- Job: the foot of a small desktop robot arm. It stands loose on a bench and carries a deck and a circuit board.
- Datum: the vertical centre axis.
- Deck: four pillars with M3 studs 6 mm long, at 75 mm radius, every 90 degrees from X.
- Board: four M3 screws, entering 5.4 mm, at (-47, -38), (-48, 58), (29, -38) and (29, 38).
- Pillars and board spacers stand on one flat top; a motor hangs to 1 mm above it.
- Bench fixing: 3 mm screws from above, driven past a 170 mm disc overhead.
- Load: arm and payload, 0.6 kg centred 225 mm from the axis, in any direction. Weight and a wide stance help it to stand unfixed.
- Room: 230 mm diameter, 35 mm high; cables lie round it.
- Dry classrooms, much handling.
- 2,000 a year.

The arm tries to tip this piece, so I want metal weight and feet far out. At 2,000 a year a die casting in A380 pays for its tool and gives every boss and foot in one shot. It is powder-coated black.

It is a shell 31 mm high, open below, with 2.5 mm walls. The 48 fins thin from 2.6 mm at the foot to 1.5 mm at the top, so they leave the die along the axis. They carry eight feet to a radius of 103 mm; between two feet the tipping line still lies 98 mm out.

That isn't enough for the full load on a loose base. The robot weighs 1.18 kg and its payload 0.18 kg; less the 0.6 kg of arm and payload, 0.76 kg holds the base down. Across the tipping line that gives 0.76 × 9.81 × 0.098 = 0.73 N m, and the load pulls with 0.6 × 9.81 × (0.225 − 0.098) = 0.75 N m: it tips, even before the arm jerks. So the base must be screwed to the bench through all four posts before the arm lifts its full payload at full reach. With an empty claw the pull falls by 0.18 × 9.81 × (0.350 − 0.098) = 0.45 N m to 0.30 N m, and it stands loose.

The top is too thin for M3 threads, so bosses under each pillar and board screw make it 6 mm deep there. All eight are drilled and tapped after casting.

Four posts stand among the fins at 94.5 mm radius, clear of the disc overhead. They are cored from both ends and drilled through at 3.4 mm for the bench screws. A rib ties each post to its two neighbouring fins.

The part in CadQuery (millimetres):

```python
"""Base."""

from math import cos, dist, radians, sin
import cadquery as cq

CLEAR = {2: 2.4, 2.5: 2.9, 3: 3.4}  # clearance holes, ISO 273 medium
BASE_D, BASE_H, BASE_WALL, BASE_EDGE_R = 207, 31, 2.5, 1.5
DRUM_FOOT_D, DRUM_TOP_D, BASE_TOP_R, FOOT_LIFT = 176, 170, 80, 1
FINS, FIN_FOOT_T, FIN_TOP_T, FIN_ROOT_R = 48, 2.6, 1.4, 0.8
FIN_SKIRT = [(BASE_D / 2, FOOT_LIFT), (102.4, 11), (99.8, 20)]  # radius, height
FIN_CROWN = [(94.7, 20.3), (91.5, 26), (86.5, 29.3)]
FEET, FOOT_H, FOOT_ROOT_R = 8, 6, 0.6
POST_R, POST_D, POST_H = 94.5, 6.6, 19.5
POST_CORE_D, POST_CORE_L = 3.2, 9  # cored from both ends and drilled through, for 3 mm screws into the bench
POST_RIB_R, POST_RIB_T, POST_RIB_L, POST_RIB_ROOT_R = 92.6, 2.2, 12, 0.5
EJECTOR_D, EJECTOR_R, EJECTOR_DEPTH, EJECTOR_ANGLE = 7, 79, 0.2, 30  # the ejector pins' marks, on both sides of each pillar
BOSS_D, BOSS_H = 7, 6  # under the pillars and the board's screws
DRAFT = 3
PILLAR_R = 75
BOARD_HOLES = [(-47, -38), (-48, 58), (29, -38), (29, 38)]  # uneven, so that the board fits one way


def polar(r, angle):
    return r * cos(radians(angle)), r * sin(radians(angle))


PILLARS = [polar(PILLAR_R, a) for a in range(0, 360, 90)]
POSTS = [polar(POST_R, a) for a in range(0, 360, 90)]
EJECTORS = [polar(EJECTOR_R, a + way * EJECTOR_ANGLE) for a in range(0, 360, 90) for way in (-1, 1)]


def rounds(points, diameter, height, length, taper=0):
    """Round bars that start at a height and run up, or down if the length is negative."""
    return (
        cq.Workplane("XY", origin=(0, 0, height))
        .pushPoints(points)
        .circle(diameter / 2)
        .extrude(length, taper=taper)
    )


def around(part, count, start=0):
    """Copies of a part, turned about the Z axis."""
    return cq.Workplane("XY").polarArray(0, start, 360, count).eachpoint(lambda loc: part.val().moved(loc))


def make_fin_bay():
    """One pitch of the drum's wall, with its fin drafted and blended at the root."""
    foot_r, top_r, ceiling, pitch = DRUM_FOOT_D / 2, DRUM_TOP_D / 2, BASE_H - BASE_WALL, 360 / FINS
    side = cq.Plane(origin=(0, 0, 0), xDir=(*polar(1, -pitch / 2), 0), normal=(*polar(1, -90 - pitch / 2), 0))
    sunk = BASE_WALL / 2

    drum = (
        cq.Workplane("XZ")
        .polyline([(BASE_TOP_R, FOOT_LIFT), (foot_r, FOOT_LIFT), (top_r, BASE_H), (BASE_TOP_R, BASE_H)])
        .close()
        .revolve(360, (0, 0), (0, 1))
    )
    fin = (
        cq.Workplane("YZ", origin=(BASE_D / 2 + sunk, 0, 0))
        .polyline([(-FIN_FOOT_T / 2, FOOT_LIFT), (FIN_FOOT_T / 2, FOOT_LIFT), (FIN_TOP_T / 2, BASE_H), (-FIN_TOP_T / 2, BASE_H)])
        .close()
        .extrude(top_r - BASE_D / 2 - 2 * sunk)
    )
    outline = (
        cq.Workplane(side)
        .moveTo(*FIN_SKIRT[0])
        .threePointArc(*FIN_SKIRT[1:])
        .lineTo(*FIN_CROWN[0])
        .threePointArc(*FIN_CROWN[1:])
        .lineTo(top_r - sunk, FIN_CROWN[-1][1])
        .lineTo(foot_r - sunk, FOOT_LIFT)
        .close()
        .revolve(pitch, (0, 0), (0, 1))
    )
    section = (  # open below
        cq.Sketch()
        .polygon([(foot_r - BASE_WALL, FOOT_LIFT), (foot_r, FOOT_LIFT), (top_r, BASE_H), (BASE_TOP_R, BASE_H),
                  (BASE_TOP_R, ceiling), (top_r - BASE_WALL, ceiling), (foot_r - BASE_WALL, FOOT_LIFT)])
        .vertices(cq.selectors.BoxSelector((BASE_TOP_R + sunk, FOOT_H, -1), (foot_r, BASE_H + 1, 1)))
        .fillet(BASE_EDGE_R)
        .reset()
    )
    wall = cq.Workplane(side).placeSketch(section).revolve(pitch, (0, 0), (0, 1))
    return (
        drum.union(fin)
        .edges()
        .filter(lambda e: e.geomType() != "LINE" and e.BoundingBox().zlen > FOOT_H)
        .fillet(FIN_ROOT_R)
        .intersect(outline)
        .union(wall)
    )


def make_foot():
    """Joins two fins, and lifts them off the table."""
    gap = 180 / FINS
    outer, inner = BASE_D / 2 - 0.2, DRUM_FOOT_D / 2 - BASE_WALL / 2
    sole = [polar(inner, -gap), polar(outer, -gap), polar(outer, gap), polar(inner, gap)]
    return (
        cq.Workplane("XY", origin=(0, 0, FOOT_LIFT))
        .polyline(sole)
        .close()
        .extrude(FOOT_H - FOOT_LIFT, taper=DRAFT)
        .polyline(sole)
        .close()
        .extrude(-FOOT_LIFT, taper=2 * DRAFT)
    )


def on_post(edge):
    """Whether an edge runs up a post, where the rib meets it."""
    c = edge.Center()
    return (
        edge.geomType() != "LINE"
        and edge.BoundingBox().zlen > FOOT_H
        and min(dist((c.x, c.y), post) for post in POSTS) < POST_D / 2
    )


def base_casting():
    bay, foot, ceiling = make_fin_bay(), make_foot(), BASE_H - BASE_WALL
    base = (
        cq.Workplane("XY")
        .union(around(bay, FINS, 180 / FINS))
        .union(rounds([(0, 0)], 2 * BASE_TOP_R, ceiling, BASE_WALL))
        .union(around(foot, FEET))
        .union(rounds(POSTS, POST_D, FOOT_H, POST_H - FOOT_H, DRAFT / 2))
    )
    treads = base.faces("|Z").filter(lambda f: abs(f.Center().z - FOOT_H) < 0.1).vals()
    roots = [e for tread in treads for e in sorted(tread.Edges(), key=lambda e: e.positionAt(0.5).Length)[:-1]]
    base = base.newObject(roots).fillet(FOOT_ROOT_R)

    ribs = (  # a rib ties each post to its two fins
        cq.Workplane("XY", origin=(0, 0, FOOT_H - FOOT_LIFT))
        .polarArray(POST_RIB_R, 0, 360, len(POSTS))
        .rect(POST_RIB_T, POST_RIB_L)
        .extrude(POST_H - FOOT_H + FOOT_LIFT, taper=DRAFT / 2)
    )
    base = base.union(ribs)
    base = base.edges().filter(on_post).fillet(POST_RIB_ROOT_R)  # where rib and post meet, and on round the rib's root

    for height, depth in ((POST_H, -POST_CORE_L), (0, POST_CORE_L)):
        base = base.cut(rounds(POSTS, POST_CORE_D, height, depth, DRAFT))
    return (
        base.cut(rounds(EJECTORS, EJECTOR_D, BASE_H, -EJECTOR_DEPTH))
        .union(rounds(PILLARS + BOARD_HOLES, BOSS_D, ceiling, BASE_WALL - BOSS_H, 2 * DRAFT))
    )


result = (
    base_casting()
    .cut(rounds(PILLARS + BOARD_HOLES, 3, BASE_H, -BOSS_H))
    .cut(rounds(POSTS, CLEAR[3], 0, POST_H))
)
```
